Two forked light barriers on a small circuit board read a perforated disc, 1.5 mm thick, on a coil winder's spindle, and the board has to be held from the housing's left wall so that the disc runs in their 5 mm slots. The barriers' tops then lie 0.9 mm under the neck of the disc's hub. From the wall's inner face and the spindle's axis, the board's underside lies 21.1 mm below the axis, its two M3 holes are directly under the axis at 13 and 39 mm from the wall, and its cable plugs in from below, 16.5 mm from the wall and 19.5 mm forward of the axis. The wall has two 3.4 mm holes 40.6 mm below the axis, 9 mm to each side of it, for screws from outside, and a bearing collar 52 mm across stands 4.5 mm in from the wall around the axis; the cable must be kept off the spindle, and 2,000 machines a year are built.

The board weighs little, and the disc has (5 - 1.5) / 2 = 1.75 mm of room to each side in its slots. Upward there is less, 0.9 mm under the hub's neck. A bend 1° out lifts the barriers' far side, 32.5 mm from the wall, by 32.5 x tan 1° = 0.6 mm, and the screws' play in the 3.4 mm holes adds 0.2 mm. Ordinary tolerances add 0.2 mm between the foot's nuts and the arm, and 0.3 mm between the wall's holes and the axis. That makes 0.6 + 0.2 + 0.2 + 0.3 = 1.3 mm, so at worst the barriers touch the neck. A bent sheet angle will do only if each one is checked at fitting with a 0.3 mm feeler gauge between barriers and neck, and its arm is bent down a little where the gauge does not pass. It is 1.5 mm galvanised steel, which needs no painting.

The arm is 46 mm long and its top lies 29.6 mm below the axis, 3.6 mm under the bearing collar. The 16 mm foot is bent downward, because upward it would run into the collar. Two M3 nuts are clinched into the foot for the screws from outside. Two 10 mm standoffs in the arm carry the board.

The arm is 30 mm wide, so its front edge stops 15 mm forward of the axis and leaves the cable's plug free at 19.5 mm. Only at the inner end does an ear reach 10 mm further forward. A cable tie passes through its slot and round the 4 mm bar beyond it, holding the cable under the sheet, away from the spindle.

The model, in build123d:

```python
"""Sensor bracket.

The origin lies on the wall's inner face, level with the arm's top, 29.6 mm straight below the spindle's axis.
x runs inward from the wall, y rearward and z up. AXIS_Y, AXIS_Z, WHEEL_X and BRACKET_Z are places in the whole machine.
"""

from build123d import *

HOUSING_W = 140
SHEET = 2
THIN = 1.5
WALL_X = HOUSING_W / 2
INNER_X = WALL_X - SHEET
CLINCH_HOLE = 4.2  # for self-clinching nuts and standoffs M3
AXIS_Y, AXIS_Z = 93, 162.5
WHEEL_X = -42
SENSOR_DROP = 19.5
SENSOR_SCREWS = 26
SENSOR_STANDOFF = 10
BRACKET_W, BRACKET_ARM, BRACKET_FOOT, BRACKET_SCREWS, BRACKET_SCREW_DROP = 30, 46, 16, 18, 11
BOARD_T = 1.6
BRACKET_Z = AXIS_Z - SENSOR_DROP - BOARD_T - SENSOR_STANDOFF + THIN
TIE_SLOT = (4, 2)
TIE_EAR = (12, 10)  # on the sensor bracket's front edge


def grid(pitch, count=(2, 2), centre=(0, 0)):
    """Points in rows about a centre, from the lower left."""
    return [(centre[0] + (i - (count[0] - 1) / 2) * pitch[0], centre[1] + (j - (count[1] - 1) / 2) * pitch[1])
            for j in range(count[1]) for i in range(count[0])]


SENSOR_HOLES = grid((SENSOR_SCREWS, 0), (2, 1))
BRACKET_HOLES = grid((BRACKET_SCREWS, 0), (2, 1), (AXIS_Y, BRACKET_Z - BRACKET_SCREW_DROP))
TIE_BAR = (BRACKET_ARM - TIE_EAR[0] / 2, TIE_SLOT[1] - BRACKET_W / 2 - TIE_EAR[1])  # between the ear's slot and its end
BRACKET_FOLD = [(BRACKET_ARM, 0), (0, 0), (0, -BRACKET_FOOT)]


def folded(path, thickness, radius, plane):
    """Section of a bent strip. The path is one of its faces; the metal lies to the left of it."""
    near = [Vector(point) for point in path]
    ways = [(b - a).normalized() for a, b in zip(near, near[1:])]
    sides = [Vector(-way.Y, way.X) for way in ways]
    far = [point + (a + b) * (thickness / (1 + a.dot(b))) for point, a, b in zip(near, sides[:1] + sides, sides + sides[-1:])]
    with BuildSketch(plane) as section:
        Polygon(*near, *far[::-1], align=None)
        for k in range(1, len(near) - 1):
            inside, outside = (far[k], near[k]) if ways[k - 1].cross(ways[k]).Z > 0 else (near[k], far[k])
            fillet(section.vertices().sort_by_distance(inside)[0], radius)
            fillet(section.vertices().sort_by_distance(outside)[0], radius + thickness)
    return section.sketch


with BuildPart() as bracket:
    extrude(folded(BRACKET_FOLD, THIN, THIN, Plane.XZ), amount=BRACKET_W / 2, both=True)
    with BuildSketch() as ear:  # the sensor lead is tied under it
        with Locations((TIE_BAR[0], -BRACKET_W / 2)):
            Rectangle(*TIE_EAR, align=(Align.CENTER, Align.MAX))
        fillet(ear.vertices().group_by(Axis.Y)[0], 2)
        with Locations(Vector(TIE_BAR) + (0, 1.5 * TIE_SLOT[1])):
            SlotCenterToCenter(TIE_SLOT[0] - 1, TIE_SLOT[1], mode=Mode.SUBTRACT)
    extrude(amount=-THIN)
    with Locations(*[(INNER_X + WHEEL_X + x, y) for x, y in SENSOR_HOLES]):
        Hole(CLINCH_HOLE / 2)
    with BuildSketch(Plane.YZ):
        with Locations(*[(y - AXIS_Y, z - BRACKET_Z) for y, z in BRACKET_HOLES]):
            Circle(CLINCH_HOLE / 2)
    extrude(amount=THIN, mode=Mode.SUBTRACT)

result = bracket.part
```
